- Covers and bridges the joint at the root of a robot's welding torch neck.
- x is measured along the torch. At x = 272 the torch holder ends, in a flat plastic face 34 mm across.
- From there to x = 294 stands a brass head, 18 mm across, live at welding voltage.
- At x = 297 a stainless tube begins, also 18 mm outside. It must stay insulated from the brass, yet be held firmly in line with it.
- When the torch hits something, up to 15 N m of bending arrives through the stainless tube.
- No live metal may be touched or reached by spatter.
- Warm, dusty surroundings; fumes.
- Yearly need: 400.

The collar has to insulate and carry bending at once. Phenolic laminate does both, stands the warmth and turns well from rod.

A single 18.1 mm bore runs right through, since brass and steel have the same diameter. The 0.1 mm of play is room for adhesive. The brass is gripped over its full 22 mm. I let the collar run on to x = 325, which gives the steel tube 28 mm, rather more, because the knocks come from that side. The 3 mm gap between the metals stays inside, out of reach of spatter.

Outside it is 24 mm across, a wall of just under 3 mm. If the collar took the whole 15 N m at the gap, it would see 16 MPa.

From x = 294 the outside tapers to 22 mm at the front, so the step down to the tube is smaller. The rear face is square and butts on the holder, which closes the last way to the brass.

The part in FreeCAD (millimetres):

```python
"""Neck collar. It lies along z, which is the brief's x, with the same zero."""

import FreeCAD as App
import Part
from FreeCAD import Vector

HOLDER_END = 272
JACKET_D = 18
edge = 0.3
bore = (JACKET_D + 0.1) / 2

# (radius, z) from start to end, with every square edge chamfered
contour = [
    (12 - edge, HOLDER_END),
    (12, HOLDER_END + edge),
    (12, 294),
    (11, 325 - edge),
    (11 - edge, 325),
    (bore + edge, 325),
    (bore, 325 - edge),
    (bore, HOLDER_END + edge),
    (bore + edge, HOLDER_END),
]
points = [Vector(r, 0, z) for r, z in contour]
profile = Part.Face(Part.makePolygon(points + points[:1]))

result = profile.revolve(Vector(0, 0, 0), Vector(0, 0, 1), 360)
Part.show(result)
```
